In a gripper's aluminium housing, two steel rollers are pushed in through holes in the back wall. Afterwards each hole has to be closed so that the roller can't come out again.

- Hole: 8.5 H7 through a wall 8.6 mm thick, with a counterbore of 10.7 x 1.4 mm outside. From above, an M5 tapped hole breaks into it, with its axis 4.5 mm in from the outer face; the screw in it ends 0.75 mm short of the 8.5 mm hole.
- Inside, the flat end of an 8 mm roller sweeps across the hole and may touch the closure. The closure must end level with the inner wall, neither standing out nor leaving a pocket.
- Outside, nothing may stand above the surface. A jaw turns 0.6 mm in front of it, and the jaw's cap, held by two screws, covers the lower part of the hole.
- It must come out for service from the outside, without opening the housing.
- Surroundings: grease inside, dry workshop air outside.
- 1,200 a year.

A press fit closes the hole with nothing to work loose, and a round part with a head is quick to turn from bar. Stainless 303 machines well and needs no plating, which would upset the fit.

The shank is 8.525 mm, up to 0.01 more, so it presses by at least 0.025 mm at the hole's nominal size. The M5 hole takes away about a tenth of the area it presses on. The head, 10.5 x 1.2 mm, lands on the floor of the counterbore and ends 0.2 mm below the surface. With 8.4 mm overall, the inner end is then level with the inner wall, and the head rather than the fitter's feel sets the depth.

For removal, the head has an M4 thread, 4.8 mm deep, which takes a pulling screw. The jaw's cap has to come off first, as the plug's head can't pass it; the housing stays shut. The thread's hole stops at 6.2 mm, so 2.2 mm of solid metal faces the roller. Both ends have 0.3 mm chamfers, and the inner one leads the plug in.

The part in CadQuery (millimetres):

```python
"""Entry plug."""

import cadquery as cq

DEPTH = 45
BREAK = 0.3  # chamfer on edges and mouths
PITCH = {2.5: 0.45, 3: 0.5, 4: 0.7, 5: 0.8, 6: 1}
ROOM_W = 27.8
SUNK_IN = 0.2
ENTRY_D, ENTRY_HEAD_D, ENTRY_HEAD_H, ENTRY_PRESS = 8.5, 10.5, 1.2, 0.025  # the rollers go in through the back, and plugs close the wall behind them
ENTRY_THREAD, ENTRY_DRILL = 4.8, 6.2  # M4 for drawing a plug
ENTRY_PLUG_L = (DEPTH - ROOM_W) / 2 - SUNK_IN


def tapped(size, thread, drilled):
    drill = cq.Workplane("XY").circle((size - PITCH[size]) / 2).extrude(drilled)
    return drill.union(cq.Workplane("XY").circle(size / 2).extrude(thread))


plug = (
    cq.Workplane("XY")
    .circle((ENTRY_D + ENTRY_PRESS) / 2)
    .extrude(ENTRY_PLUG_L)
    .union(cq.Workplane("XY").circle(ENTRY_HEAD_D / 2).extrude(ENTRY_HEAD_H))
    .faces("<Z or >Z")
    .edges()
    .chamfer(BREAK)
    .cut(tapped(4, ENTRY_THREAD, ENTRY_DRILL))
)

result = plug
```
